This deck is the floor of a weather satellite and joins it to the launcher ring. Two are needed a year. Datum: centre of the top face; angles run from the front.

- Launcher ring: seats 25 mm below the top face, radii 444 to 464; twelve M6 on radius 452, from 15 degrees.
- Ten corner members: two M6 each, 22 mm apart, on radius 628, every 28.5 degrees from 51.75. Each pushes or pulls with up to 1.1 kN at launch.
- Momentum wheel housing: 64 mm pilot in the centre; six M5 on radius 61.5, from 0 degrees.
- Instrument bench: flat against the front edge, 472 mm from the centre; six M5 at x -370, -130, 20, 130, 230 and 385, 12.5 mm down.
- About 45 kg of boxes on top. Their M4 screws reach 6 mm in and may fall anywhere.
- Under the floor: two whip antennas on radius 560 at 160 and -160 degrees, and a roll sensor on radius 570 at -66 degrees, on the -x side. Each has a 10 mm socket up through the deck and two M4, 38 mm apart. Two M12x1 separation switches on radius 420 at 127 and -127 degrees.
- Small fittings: eighteen M4 for the sheet rim, 21 mm inside the skin; one M4 for each of two cover pillars, at x 560, y -215 and x 575, y -135; two M3, 52 mm apart, for each of two preamplifiers on radius 92 at 80.25 and -80.25 degrees.
- Outline: within a twelve-sided skin, 655 mm radius at the corners.
- Vacuum, about 0 to 10 C.

The corner members stand some 160 mm outside the launcher ring, so the deck works as a ring of cantilevers. I mill it from 25 mm 6061-T6 plate, flat on top and with all pockets in the underside, so the boxes get an unbroken face.

The floor is 6 mm, which gives an M4 screw one and a half diameters of thread wherever it falls. A 6 mm rib runs out under each member to a solid boss of 34 mm radius for its two bolts. With 100 mm of floor acting with it, the rib sees 1,100 N x 147 mm x 20 mm / 20,200 mm4 = 160 MPa where its root fillet ends, below the alloy's yield of about 275.

A 30 mm wide ring is left solid over the launcher ring, and the centre is solid out to radius 75 for the housing screws. The front edge keeps a 22 mm rib, because the holes for the bench screws go 15 mm into it. Pocket corners have 11 mm radii for a stout cutter.

CAD program (CadQuery, mm):

```python
"""Base deck. Flat on top, with radial and ring ribs underneath.

The origin is the centre of the top face. The front, where the white panel is, lies at -y.
The neighbours are placed in the satellite's frame, where the deck's top face is at z = 200.
"""

import math
import cadquery as cq

Z = cq.Vector(0, 0, 1)
SIDES = (-1, 1)


def sin(angle):
    return math.sin(math.radians(angle))


def cos(angle):
    return math.cos(math.radians(angle))


def tan(angle):
    return math.tan(math.radians(angle))


Z_DECK, Z_HAT, Z_TOP = 200, 500, 1580  # top of the base deck, foot of the solar panels, top deck
R_BASE, R_TOP = 655, 555  # over the corners
WHITE_ANGLE, FACET_ANGLE = 46.5, 28.5  # the white panel is facet 11; facets 0 to 10 carry cells
CORNER_LEAN = math.degrees(math.atan2(R_BASE - R_TOP, Z_TOP - Z_DECK))
DECK_T, DECK_FLOOR, DECK_RIB, DECK_INSET, POCKET_R = 25, 6, 6, 3, 11
DECK_RINGS = ((75, 256), (266, 440), (470, 700))  # the pockets lie between these radii
DECK_FRONT_RIB, DECK_BOSS = 22, (629, 34)  # a boss under each corner member: where it lies, and its radius
RING_BOLT_R = 452
WALL_FLANGE = 30
WALL_SCREW_U = 100
BLOCK_H = 36
BLOCK_HOLE_Y = -24
FOOT_BOLT_X = 11
Y_BENCH = -480
BENCH_T = 8
HOUSING_PILOT = 64
TRAY = (150, 110, 27.5)
TRAY_END = 12
UNITS = {"Recorder": (((94.5, 410), (-94.5, 410)), (300, 250, 160)),
         "Battery": (((180, 400),), (270, 170, 140)),
         "Power regulator": (((148, 440),), (220, 110, 120)),
         "Tube transmitter": (((-146, 408),), (290, 110, 90)),
         "Data formatter": (((13, 345),), (190, 110, 150)),
         "Command receiver": (((-13, 345),), (190, 110, 100))}
STACKS = ((52, 400), (-52, 400))


def corner(k, z):
    radius = R_BASE + (R_TOP - R_BASE) * (z - Z_DECK) / (Z_TOP - Z_DECK)
    angle = WHITE_ANGLE / 2 + k % 12 * FACET_ANGLE
    return cq.Vector(radius * sin(angle), -radius * cos(angle), z)


def facet(k, z=Z_HAT):
    """The outside of facet k, about its middle at height z: x along it, y up the slope, z outward."""
    a, b = corner(k, z), corner(k + 1, z)
    return cq.Plane((a + b) * 0.5, b - a, (b - a).cross(corner(k, z + 100) - a))


def lean(k):
    return math.degrees(math.asin(facet(k).zDir.z))


def plan(z, depth):
    """The twelve corners at height z of a skin that lies depth under the outside."""
    ways = [facet(k).xDir.cross(Z) for k in range(12)]
    far = [ways[k].dot(corner(k, z)) - depth / cos(lean(k)) for k in range(12)]
    points = []
    for k in range(12):
        a, b = ways[k - 1], ways[k]
        points.append(((far[k - 1] * b.y - far[k] * a.y) / a.cross(b).z, (far[k] * a.x - far[k - 1] * b.x) / a.cross(b).z))
    return points


def edge(k):
    """Corner k: z runs up it from the panels' foot, y points outward."""
    along = corner(k, Z_TOP) - corner(k, Z_HAT)
    return cq.Plane(corner(k, Z_HAT), (facet(k - 1).zDir + facet(k).zDir).cross(along), along)


def bearing_at(angle, radius, points=((0, 0),)):
    """Points about a place on a deck, so many degrees round from the white panel; its -y points outward."""
    return [(x * cos(angle) - (y - radius) * sin(angle), x * sin(angle) + (y - radius) * cos(angle)) for x, y in points]


def ring_of(count, radius, start=0):
    return [(radius * cos(start + 360 * i / count), radius * sin(start + 360 * i / count)) for i in range(count)]


Y_DECK = Y_BENCH + BENCH_T  # the deck's straight front edge
RING_SCREWS = ring_of(12, RING_BOLT_R, 15)


def wall_screws(k, z, places):
    """Upright screws through a flange that reaches in from facet k."""
    side = facet(k, z)
    inward = Z.cross(side.xDir)
    points = [side.origin + side.xDir * u + inward * (WALL_FLANGE - 9) for u in places]
    return [(p.x, p.y) for p in points]


BOTH = (-WALL_SCREW_U, WALL_SCREW_U)
PLAIN_CORNERS = range(1, 11)
RIM_U = {**{k: BOTH for k in range(2, 10)}, 1: (70, 108)}
SEGMENT_SCREWS = [p for k, us in RIM_U.items() for p in wall_screws(k, Z_DECK, us)]


def block_holes(k, z, places):
    """Upright holes in the top of corner member k's foot, a block that stands at height z."""
    up = (z + BLOCK_H - Z_HAT) / cos(CORNER_LEAN) - BLOCK_HOLE_Y * tan(CORNER_LEAN)
    points = [edge(k).toWorldCoords((x, BLOCK_HOLE_Y, up)) for x in places]
    return [(p.x, p.y) for p in points]


FOOT_BOLTS = [p for k in PLAIN_CORNERS for p in block_holes(k, Z_DECK, (-FOOT_BOLT_X, FOOT_BOLT_X))]
BENCH_SCREWS = [(x, 0) for x in (-370, -130, 20, 130, 230, 385)]
PILLARS = [(560, -215), (575, -135)]
PREAMPLIFIER_SCREWS = [(side * 26, 0) for side in SIDES]
HOUSING_SCREWS = ring_of(6, 61.5, 30)
AMPLIFIER_SCREWS = [p for side in SIDES for p in bearing_at(side * (WHITE_ANGLE / 2 + 2 * FACET_ANGLE), 92, PREAMPLIFIER_SCREWS)]  # each astride a rib


def unit_feet(name):
    length, width, _ = UNITS[name][1]
    return [(a * (width / 2 - 7), b * (length / 2 - 7)) for a in SIDES for b in SIDES]


UNIT_SCREWS = [p for name in UNITS for angle, radius in UNITS[name][0] for p in bearing_at(angle, radius, unit_feet(name))]
TRAY_BOLTS = [(a * (TRAY[0] - TRAY_END) / 2, b * (TRAY[1] / 2 - 8)) for a in SIDES for b in SIDES]
STACK_SCREWS = [p for angle, radius in STACKS for p in bearing_at(angle, radius, TRAY_BOLTS)]
WHIP_AT = [p for angle in (160, -160) for p in bearing_at(angle, 560)]
ROLL_SENSOR_AT = bearing_at(-66, 570)[0]  # under the deck, where it sees the horizon past the base
UNDER_BOLTS = [(side * 19, 0) for side in SIDES]
UNDER_SCREWS = [p for angle in (160, -160) for p in bearing_at(angle, 560, UNDER_BOLTS)]
UNDER_SCREWS += [(ROLL_SENSOR_AT[0] + x, ROLL_SENSOR_AT[1] + y) for x, y in UNDER_BOLTS]
SEPARATION_AT = [p for angle in (127, -127) for p in bearing_at(angle, 420)]  # inside the launcher ring, clear of its clamp band


def deck_outline():
    corners = plan(Z_DECK, DECK_INSET)
    (x0, y0), (x1, y1) = corners[:2]
    front = x0 + (x1 - x0) * (Y_DECK - y0) / (y1 - y0)
    return [(front, Y_DECK), *corners[1:11], (-front, Y_DECK)]


deck = cq.Workplane("XY").polyline(deck_outline()).close().extrude(-DECK_T)

# the pockets between the ribs
pocket_h = DECK_T - DECK_FLOOR
underside = cq.Workplane("XY", origin=(0, 0, -DECK_T))
first_rib = cq.Plane((0, 0, -DECK_T), (sin(WHITE_ANGLE / 2), -cos(WHITE_ANGLE / 2), 0), (0, 0, 1))  # x runs out along it

pockets = cq.Workplane("XY")
for inner, outer in DECK_RINGS:
    pockets = pockets.union(cq.Workplane(first_rib).circle(outer).circle(inner).extrude(pocket_h))

rim = underside.polyline(plan(Z_DECK, DECK_INSET + DECK_RIB)).close().extrude(pocket_h)
front_rib = (
    cq.Workplane("XY", origin=(0, Y_DECK + DECK_FRONT_RIB - R_BASE / 2, -DECK_T))
    .rect(2 * R_BASE, R_BASE)
    .extrude(pocket_h)
)
ribs = (
    cq.Workplane(first_rib)
    .polarArray(R_BASE, 0, FACET_ANGLE, 12, fill=False)
    .rect(2 * R_BASE - DECK_RINGS[0][0], DECK_RIB)
    .extrude(pocket_h)
)
bosses = (
    cq.Workplane(first_rib)
    .polarArray(DECK_BOSS[0], FACET_ANGLE, FACET_ANGLE, len(PLAIN_CORNERS), fill=False)
    .circle(DECK_BOSS[1])
    .extrude(pocket_h)
)
pockets = pockets.intersect(rim).cut(front_rib).cut(ribs).cut(bosses)

# slivers beside the front rib stay solid
pockets = cq.Compound.makeCompound([s for s in pockets.solids().vals() if s.Volume() > 5000 * pocket_h])
deck = deck.cut(cq.Workplane(obj=pockets).edges("|Z").fillet(POCKET_R))

for d, places in ((HOUSING_PILOT + 0.2, [(0, 0)]), (3, AMPLIFIER_SCREWS), (4, SEGMENT_SCREWS + UNIT_SCREWS + STACK_SCREWS + UNDER_SCREWS + PILLARS),
                  (5, HOUSING_SCREWS), (6, RING_SCREWS + FOOT_BOLTS), (10.2, [*WHIP_AT, ROLL_SENSOR_AT]), (12, SEPARATION_AT)):
    deck = deck.copyWorkplane(cq.Workplane("XY")).pushPoints(places).hole(d, DECK_T)

deck = (
    deck.copyWorkplane(cq.Workplane("XZ", origin=(0, Y_DECK, -DECK_T / 2)))
    .pushPoints(BENCH_SCREWS)
    .hole(5, 15)
)

result = deck
```
